The rear half of a reducer's rotating carrier is yours. It closes the cage round two orbiting discs and supports the rear ends of three cranks, each pressing with 1,650 N or more at the rated 490 Nm. Measure everything rearwards from the plane between the discs.

- At 12.2: the ends of three posts on a 48 mm radius, at 60, 180 and 300°. Each has an 8 mm dowel in its middle and M8 threads, 17.5 deep, 13 mm to each side.
- 12.2 to 25.2: main bearing, bore 140, then a 0.5 mm preload shim.
- From 12.2: three taper bearings 35 x 11.75, each with a 0.5 mm shim behind, on a 49.5 mm radius at 0, 120 and 240°. The 15 mm cranks continue to the rear.
- A 45 x 55 x 6 bearing for the centre gear, rear face at 30.2.
- From 31: gears turning on the cranks. Nothing may touch them.

It runs in grease; 200 a year.

The plate fills the space from 12.2 to 30.2, so it is 18 mm thick and stays 0.8 mm clear of the gears. The M8 heads must not stand out, so they are sunk 8.5 mm, which leaves 9.5 mm under each head.

The posts take half of the torque from this plate: 245 Nm at 48 mm is 5.1 kN. Six M8 of class 10.9 at 40 Nm clamp with about 25 kN each and hold some 18 kN by friction at 0.12. The dowels set the position, so that the crank seats line up with those at the front.

Each crank seat is 12.25 deep for bearing and shim, with a 30.5 mm opening behind it that lets the crank through and leaves a shoulder for the cup. The 147.8 mm rim presses the main bearing through its shim. Outside the crank seats 3 mm of wall remains.

I turn it from 42CrMo4, bore the crank seats and grind the main bearing's seat.

The part in OpenSCAD (millimetres):

```openscad
// Large hold plate. z = 0 is the plane between the discs, and the rear lies towards -z.

$fn = 360;
eps = 0.01;

EDGE = 0.3;  // lead-in on turned edges, bored seats, reamed holes and the ends of teeth
GAP = 0.2;  // running room between faces
SLIP = 0.02;  // slip fits come off the shaft
SNUG = 0.02;  // the main bearings' seats, m5 and N6; the larger seats in aluminium, N7; the key's seat, P9
FIRM = 0.01;  // dowels, m6; smaller bearings' seats, k5 and M6
CUP_FIT = 0.03;  // taper cups, round which the load turns, P7
SHIM = 0.5;  // nominal; each is picked, in steps of 0.01, to set its bearings' preload
CLEAR = 9;  // for M8
SINK = 14;

// bearings: bore, outer, wide
main = [140, 166, 13];
journal = [15, 35, 11.75];  // 30202
ring = [45, 55, 6];  // 6709, the centre gear's bearing

THIRDS = [0, 120, 240];  // cranks
POSTS = [60, 180, 300];

disc = 12;
lip = 5;
module_size = 1.5;
sun = 36;
planet = 30;
post_r = 48;
screw = 8;
screws_at = [-13, 13];
dowel = 8;
dowel_at = 0;

face = disc + GAP;  // the inner faces of the carrier's two plates
back = face + main[2];
crank_r = module_size * (sun + planet) / 2;
abut = main[0] + (main[1] - main[0]) * 0.3;  // shoulder for the main bearing's inner ring
rear = -back - lip;  // the hold plate's rear face
thick = -rear - face;
hold_grip = thick - screw - 0.5;

// The bore of a shoulder that touches a bearing's outer ring only.
function shoulder(ring) = round(2 * (ring[1] - (ring[1] - ring[0]) * 0.23) + 0.49) / 2;

// A hole down from z = 0, with a lead-in.
module lead_in_hole(d, deep) {
    translate([0, 0, -deep])
        cylinder(d = d, h = deep + eps);
    translate([0, 0, -2 * EDGE])
        cylinder(r1 = d / 2 - EDGE, r2 = d / 2 + EDGE + eps, h = 2 * EDGE + eps);
}

// The half section of the turned piece, to revolve about z.
module hold_plate_profile() {
    seat = (ring[1] - FIRM) / 2;
    bore = shoulder(ring) / 2;
    top = rear + ring[2];
    rim = abut / 2;
    main_seat = (main[0] + SNUG) / 2;
    step = -back - SHIM;
    lead = 0.5;
    polygon([
        [seat, rear + EDGE], [seat + EDGE, rear],
        [rim - EDGE, rear], [rim, rear + EDGE],
        [rim, step - EDGE], [rim - EDGE, step],
        [main_seat, step],
        [main_seat, -face - lead], [main_seat - lead, -face],
        [bore + EDGE, -face], [bore, -face - EDGE],
        [bore, top + EDGE], [bore + EDGE, top],
        [seat, top]
    ]);
}

// The crank bearings' seats, each with a shoulder.
module crank_seats() {
    for (a = THIRDS)
        rotate(a) translate([crank_r, 0, -face]) {
            translate([0, 0, -thick - eps])
                cylinder(d = shoulder(journal), h = thick + 2 * eps);
            lead_in_hole(journal[1] - CUP_FIT, journal[2] + SHIM);
        }
}

module dowel_holes() {
    for (a = POSTS)
        rotate(a) translate([post_r, dowel_at, -face])
            lead_in_hole(dowel + SLIP, thick + eps);
}

// Clearance holes with counterbores, for cap screws.
module screw_holes() {
    for (a = POSTS, v = screws_at)
        rotate(a) translate([post_r, v, rear - eps]) {
            cylinder(d = CLEAR, h = thick + 2 * eps);
            cylinder(d = SINK, h = thick - hold_grip + eps);
        }
}

difference() {
    rotate_extrude() hold_plate_profile();
    crank_seats();
    dowel_holes();
    screw_holes();
}
```
